An oil-filled rubber bellows grows downward inside a free-flooding guard on a deep-sea float. We need the piece that carries its floor and keeps it centred.

Take the underside of the rubber floor as z = 0.
- Floor: 115.5 mm across. A stainless stem clamps it at the centre, with an 18 mm shoulder at z = 0 and an M16 x 1 stud reaching z = −12. Spanner flats follow below that and must stay in reach.
- Guard: polyethylene, smooth 120 mm bore. Cold and pressure may take 0.5 mm of any clearance.
- Guard floor: flat, with a 20 mm hole in the middle, at z = −144 with the bellows empty. We need at least 130 mm of travel before landing on it.

Water must pass freely as the piece moves. Pressure is 400 bar on all sides, in sea water from 2 to 30 °C for four years. Forty a year.

The piece slides in sea water with no grease and little load, so I turn it from acetal bar: it does not corrode and runs well on polyethylene.

The rim is 118.4 mm across. That leaves 1.6 mm of play in the 120 mm bore, and 1.1 mm once cold and pressure have taken their share. It is 5 mm thick with 1 mm chamfers on both edges, so it does not catch. A rim this thin centres the floor but does not hold it square; the bellows does that.

The stem's stud is 12 mm long, so a 70 mm boss brings the middle to 12 mm and backs the rubber round the clamp. The stem's flats then stand free underneath, and 144 − 12 leaves 132 mm of travel.

Six 10 mm holes on a 48 mm radius lie outside the boss. They give 470 mm² for the water, beside 300 mm² round the rim.

The part in CadQuery (millimetres):

```python
"""Bladder shoe. Here z = 0 is its underside; the rubber floor lies on the boss at z = 12, which is the brief's z = 0."""

import cadquery as cq

FLOOD_HOLES = 6
SHOE_D, SHOE_T, SHOE_H, SHOE_BOSS_D, SHOE_HOLE_R, SHOE_HOLE_D = 118.4, 5, 12, 70, 48, 10  # cold and pressure take 0.5 of its play in the guard
STEM_M = 16

# Guides the bladder's floor in the guard
shoe = (
    cq.Workplane("XY")
    .circle(SHOE_D / 2)
    .extrude(SHOE_T)
    .edges("%CIRCLE")
    .chamfer(1)
    .faces(">Z")
    .workplane()
    .circle(SHOE_BOSS_D / 2)
    .extrude(SHOE_H - SHOE_T)
)
shoe = shoe.edges("%CIRCLE").edges(cq.selectors.RadiusNthSelector(0)).edges("<Z").fillet(2)  # foot of the boss
shoe = shoe.faces(">Z").edges().fillet(3)
shoe = (
    shoe.faces(">Z")
    .workplane(origin=(0, 0, SHOE_H))
    .hole(STEM_M)  # M16 x 1
    .polarArray(SHOE_HOLE_R, 0, 360, FLOOD_HOLES)
    .hole(SHOE_HOLE_D)
)

result = shoe
```
